We need the bottom and both ends of the rover's battery case, one a year. Two side sheets, 2 mm thick, 390 long and 228 high, will be welded on; their outer faces are 200 mm apart. Each has two ears bent outward from its lower edge, at y ±130, which are screwed to the rover's floor and hold the case down.

Datum: the centre of the case's underside, y along its length, z up.

- Pack: 180 x 320 x 200 mm, 10.5 kg, with M6 threads underneath at x ±65, y ±130. The rover's floor has 12 mm holes there for the screw heads.
- Lid: 3 mm sheet, underside at z 228. It laps outside both ends, with M4 screws at x ±86, z 214. The case is lifted by handles on this lid, 14 kg in all.
- Switch box on the end at y -195: M4 screws at x -66 and 34, z 107, and x -16, z 187; cable grommet for a 14 mm hole at x -46, z 111.

The lid and switch box must come off without reaching inside for nuts.

Bottom and ends are one strip of 2 mm 5052-H32, cut by laser and folded twice into a U. So the floor under the pack has no weld across it, and only the sides are left to join. This alloy folds and welds well.

The strip is 196 mm wide, to fit between the two side sheets, and 390 mm long outside. Its ends stop at 225 mm, 3 mm below the lid. The pack leaves 33 mm at each end, which gives its cable room to turn toward the switch box.

Four 6.6 mm holes in the bottom take the pack's screws from below. The lid's four screws and the switch box's three go into pressed-in nuts, so the ends have 5.4 mm holes for them. When the case is lifted, each lid screw carries only 14 x 9.81 / 4 = 34 N.

The part in build123d (millimetres):

```python
"""Battery tub."""

from functools import cache
from build123d import *

CLEAR = {3: 3.4, 4: 4.5, 5: 5.5, 6: 6.6, 8: 9}
CLINCH_HOLE = {3: 4.2, 4: 5.4, 6: 8.7}
FLOOR_Z = 365
SHEET = 2
FLOOR_T = 3
DECK_Z = FLOOR_Z + FLOOR_T
BATTERY_X, BATTERY_W, BATTERY_L, BATTERY_H = 148, 200, 390, 228
SWITCH_AT = (132, 515)
UP = (0, 0, 1)
DOWN = (0, 0, -1)
BOTH = (-1, 1)


def at(point, way=UP):
    """A place whose z axis points the given way: out of a hole, or from a screw's tip to its head."""
    return Plane(point, z_dir=way).location


def corners(x, y, z, way=UP):
    return [at((i * x, j * y, z), way) for i in BOTH for j in BOTH]


def within(frame, places):
    return [frame * place for place in places]


def holes(places, d, depth):
    with Locations(*places):
        Hole(d / 2, depth)


def shape(points, plane=Plane.XY):
    """A sketch of straight lines; a third number rounds that corner."""
    area = sum(a[0] * b[1] - a[1] * b[0] for a, b in zip(points, points[1:] + points[:1]))
    with BuildSketch(plane) as sketch:
        Polygon(*[p[:2] for p in (points if area > 0 else points[::-1])], align=None)
        for x, y, radius in (p for p in points if len(p) > 2):
            fillet(sketch.vertices().sort_by_distance((x, y, 0))[0], radius)
    return sketch.sketch


def strip(points, t, radius, plane=Plane.XY):
    """The section of a bent sheet: one face runs through the points, the metal lies to their left."""
    ways = [(Vector(*b) - Vector(*a)).normalized() for a, b in zip(points, points[1:])]
    near, far = [], []
    for point, a, b in zip(points, ways[:1] + ways, ways + ways[-1:]):
        off = Vector(*point) + Vector(-a.Y - b.Y, a.X + b.X) * (t / (1 + a.dot(b)))
        turn = a.cross(b).Z
        radii = [(), ()] if abs(turn) < 1e-6 else [(radius + t,), (radius,)] if turn > 0 else [(radius,), (radius + t,)]
        near.append((*point, *radii[0]))
        far.append((off.X, off.Y, *radii[1]))
    return shape(near + far[::-1], plane)


BATTERY = Pos(BATTERY_X, 0, DECK_Z)
PACK_SCREWS = corners(65, 130, 0, DOWN)
LID_T = 3
LID_SCREW_DROP = 14
BATTERY_SIZE = (BATTERY_W, BATTERY_L, BATTERY_H)
SWITCH_BOX = Pos(SWITCH_AT[0], -BATTERY_L / 2, SWITCH_AT[1]) * Rot(90, 0, 0)
SWITCH_BACK = 4
SWITCH_FEET = [at((x, y, SWITCH_BACK)) for x, y in ((-50, -40), (50, -40), (0, 40))]
SWITCH_INLET = at((-30, -36, SWITCH_BACK))


def lid_screws(width, length, height):
    return [at((i * (width / 2 - 14), j * (length / 2 + LID_T), height - LID_SCREW_DROP), (0, j, 0)) for i in BOTH for j in BOTH]


def tub(width, length, height):
    """Bottom and both ends of a welded sheet case."""
    with BuildPart() as part:
        top = height - LID_T
        extrude(strip([(-length / 2, top), (-length / 2, 0), (length / 2, 0), (length / 2, top)], SHEET, SHEET, Plane.YZ), width / 2 - SHEET, both=True)
        holes(lid_screws(width, length, height), CLINCH_HOLE[4], LID_T + SHEET)
    return part.part


@cache
def make_battery_tub():
    on_end = BATTERY.inverse() * SWITCH_BOX
    with BuildPart() as part:
        add(tub(*BATTERY_SIZE))
        holes(PACK_SCREWS, CLEAR[6], SHEET)
        holes(within(on_end, SWITCH_FEET), CLINCH_HOLE[4], SWITCH_BACK + SHEET)
        holes([on_end * SWITCH_INLET], 14, SWITCH_BACK + SHEET)
    return part.part


result = make_battery_tub()
```
